Two flat decks of a drone's frame lie 80 mm apart, and this beam closes the front or rear of the bay between them. Measured from the beam's middle, M5 deck bolts pass down through it at 0 and ±120 mm, each inside a sleeve 10 mm outside and 80 mm long that takes the clamping. Leads go through the beam at ±60 mm, 22 mm above the lower deck, in sealing grommets for 20 mm holes. A bulkhead is sealed against its inner face between 124 and 133 mm from the middle at both ends, and the arm sockets' corners stand at 158 mm. The rear beam also carries a 3.2 kg canister whose centre lies 100 mm behind it, at up to 2 g. It works outdoors in rain; 120 are needed a year.

The beam has to keep two decks apart, pass leads and give the sealant a flat face. A box section does all three: 20 wide, 80 high, with a 2 mm wall, in 6061-T6. Sawing and drilling are the only machining, and it weighs about 0.3 kg.

The length is 296 mm. Each end runs 15 mm past the bulkhead's contact and stays 10 mm short of the arm socket's corner.

The deck bolts' holes are 10.2 mm, so the sleeves drop through and carry the clamping force; without them the bolts would dish the 2 mm floors. The grommet holes go straight through both walls in one drilling. The canister's load, 3.2 × 9.81 × 2 = 63 N at 100 mm, is only 6 N m over three bolts. Tumbling takes off the burrs, and anodising keeps the weather out.

The part in CadQuery (millimetres):

```python
"""Cross beam. The origin is its middle, 40 above the lower deck."""

import cadquery as cq

FRAME_H = 80
BEAM_W, BEAM_WALL, BEAM_R, CROSS_PORT, PORT_Z = 20, 2, 0.5, 60, -18
CRUSH_HOLE = 10.2
CROSS_L = 296
CROSS_BOLTS = (-120, 0, 120)
GROMMET_D = 20


def beam(length, bolts):
    box = cq.Workplane("XY").box(length, BEAM_W, FRAME_H).edges("|X").fillet(BEAM_R)
    bore = cq.Workplane("XY").box(length + 2, BEAM_W - 2 * BEAM_WALL, FRAME_H - 2 * BEAM_WALL)
    crush_holes = (
        cq.Workplane("XY")
        .pushPoints([(x, 0) for x in bolts])
        .circle(CRUSH_HOLE / 2)
        .extrude(FRAME_H, both=True)
    )
    return box.cut(bore).cut(crush_holes)


ports = (
    cq.Workplane("XZ")
    .pushPoints([(-CROSS_PORT, PORT_Z), (CROSS_PORT, PORT_Z)])
    .circle(GROMMET_D / 2)
    .extrude(BEAM_W, both=True)
)

result = beam(CROSS_L, CROSS_BOLTS).cut(ports)
```
